A laboratory extruder needs a screw that meters plastic granules and additives, up to 12 kg/h at 0.55 kg/l, from a trough under the hopper to a drop above the barrel's inlet. Measured along the axis from the end of the gear motor's shaft, a coupling with a 14 mm bore and a 5 mm keyway reaches to 24.5 mm, a PTFE bush of 14.1 mm bore lies from 26 to 48 mm, and a 28 mm bore runs from there to a blind end at 272 mm, with the 24 mm drop between 246 and 270 mm. The motor turns at up to 127 rpm, counter-clockwise seen from its own end, and gives 12 N m, briefly 22; recipes change several times a week, and 40 screws are needed a year.

The screw has to deliver 12 kg/h without running full. With 26 mm over the flight, a 14 mm core, 20 mm pitch and a 3 mm flight, one turn moves 0.785 × (26² − 14²) × 17 = 6.4 cm³, or 3.5 g. Half full, that takes 114 rpm of the 127 available.

The flight is right-handed, which suits the motor's direction, and clears the bore by 1 mm. Its ten turns start 1 mm past the bush and end 3 mm beyond the drop's near edge, so the granules are pushed over it.

The 14 mm core runs straight through bush and coupling. Under the 3 mm key seat 11 mm remain: 22,000 / (0.196 × 11³) = 84 N/mm² at peak torque.

It is turned from solid 304, so no weld seam holds back the last recipe. The flight's ends are milled back to a 1.5 mm land, as feather edges could break off into the feed. The screw turns under the cutter for this, so that the cut follows the core round and ends flush with it; a flat cut that just clears the core would leave up to 1 mm of feather edge standing beside each land.

The part in build123d (millimetres):

```python
"""Feed screw. z = 0 is its driven end, 1 mm beyond the end of the gear motor's shaft; z runs toward the drop."""

from functools import cache
from math import cos, radians, sin
from build123d import *

X, Y, Z = Vector(1, 0, 0), Vector(0, 1, 0), Vector(0, 0, 1)
O = (0, 0, 0)
CUT = Mode.SUBTRACT
BOTH = (-1, 1)


def at(point, axis=Z, turn=0):
    """The place of a piece whose own z runs along axis. Its own x lies along y if the axis is x, else along x."""
    axis = Vector(axis).normalized()
    first = Y if abs(axis.X) > 0.999 else X
    return Plane(point, first - axis * first.dot(axis), axis).location * Rot(Z=turn)


def polar(radius, angle):
    return radius * cos(radians(angle)), radius * sin(radians(angle))


def about(size, middle=0):
    return middle - size / 2, middle + size / 2


REDUCER_X = 746
FEED_SHAFT = (14, 28)
FEED_KEY = (14, 2, 20)
HOPPER_X = 871
THROAT = (118, 104)
THROAT_WALL = 10
FEED_D = 26
FEED_CORE = 14
FEED_PITCH = 20
FEED_FLIGHT = 3
FEED_TURNS = 10
FEED_X = REDUCER_X + FEED_SHAFT[1] + 1
FLIGHT_AT = HOPPER_X - THROAT[0] / 2 + THROAT_WALL + 1 - FEED_X
FLIGHT_ENDS = FLIGHT_AT, FLIGHT_AT + FEED_TURNS * FEED_PITCH


def across(x):
    """Sketch plane (y, z) at x; it extrudes toward +x."""
    return Plane.YZ.offset(x)


def side(y):
    """Sketch plane (x, z) at y; it extrudes toward -y."""
    return Plane.XZ.offset(-y)


def level(z):
    return Plane.XY.offset(z)


def block(x, y, z, mode=Mode.ADD, r=0, along=Z):
    """A block between three pairs of limits, its edges along one axis rounded by r."""
    (u, v, w), plane, way = ((y, z, x), across, 1) if along == X else ((x, z, y), side, -1) if along == Y else ((x, y, z), level, 1)
    with BuildSketch(plane(min(w) if way > 0 else max(w))) as sketch:
        with Locations((sum(u) / 2, sum(v) / 2)):
            size = abs(u[1] - u[0]), abs(v[1] - v[0])
            RectangleRounded(*size, r) if r else Rectangle(*size)
    extrude(sketch.sketch, abs(w[1] - w[0]), mode=mode)


def oblong(length, width, start, axis, depth, mode=CUT, turn=0):
    with BuildSketch(Plane(at(start, axis, turn))) as sketch:
        SlotOverall(length, width)
    extrude(sketch.sketch, depth, mode=mode)


def spun(points, start=O, axis=Z, mode=Mode.ADD):
    """Revolves a half section of (diameter, length along the axis); a third number rounds that corner."""
    frame = Plane(at(start, axis))
    with BuildSketch(Plane(start, frame.x_dir, -frame.y_dir)) as sketch:
        Polygon(*[(p[0] / 2, p[1]) for p in points], align=None)
        for p in points:
            if len(p) > 2:
                fillet(sketch.vertices().sort_by_distance((p[0] / 2, p[1], 0))[0], p[2])
    revolve(sketch.sketch, Axis(start, axis), mode=mode)


def turned(begin, steps, bore=0, edge=0.5, start=O, axis=Z):
    """A stepped round piece from begin through steps of (diameter, end), chamfered at both ends. A third number is the length of a cone that leads to that step."""
    points, z = [], begin
    for d, end, *cone in steps:
        points += [(d, z + sum(cone)), (d, end)]
        z = end
    if edge:
        first, last = steps[0][0], steps[-1][0]
        points = [(first - 2 * edge, begin), (first, begin + edge), *points[1:-1], (last, z - edge), (last - 2 * edge, z)]
    spun([(bore, begin), *points, (bore, z)], start, axis)


def key_of(d):
    """DIN 6885 for a shaft: width, height, depth in the shaft, depth in the hub."""
    return next(key for top, key in ((17, (5, 5, 3, 2.3)), (22, (6, 6, 3.5, 2.8)), (30, (8, 7, 4, 3.3)), (38, (10, 8, 5, 3.3))) if d <= top)


def key_seat(d, z0, z1):
    width, _, deep, _ = key_of(d)
    oblong(z1 - z0, width, (d / 2 - deep, 0, (z0 + z1) / 2), X, deep + 1, turn=90)


@cache
def make_feed_screw():
    half = 180 * FEED_FLIGHT / FEED_PITCH
    with BuildSketch() as flight:
        with BuildLine():
            for d in (FEED_CORE - 2, FEED_D):
                CenterArc((0, 0), d / 2, 90 - half, 2 * half)
            for s in BOTH:
                Line(polar(FEED_CORE / 2 - 1, 90 + s * half), polar(FEED_D / 2, 90 + s * half))
        make_face()
    turn = Solid.extrude_linear_with_rotation(flight.sketch.face(), O, Z * FEED_PITCH, 360)
    with BuildPart() as part:
        with Locations(*[(0, 0, FLIGHT_AT + k * FEED_PITCH) for k in range(FEED_TURNS)]):
            add(turn)
        for s, z in zip(BOTH, FLIGHT_ENDS):  # the flight's ends are cut back to a land; the core is added after, so that the cuts end flush with it
            block((0, -s * FEED_D), (0, FEED_D), about(2 * FEED_FLIGHT, z), CUT)
        turned(0, [(FEED_CORE, FLIGHT_AT + FEED_TURNS * FEED_PITCH + 2)])
        key_seat(*FEED_KEY)
    return part.part


result = make_feed_screw()
```
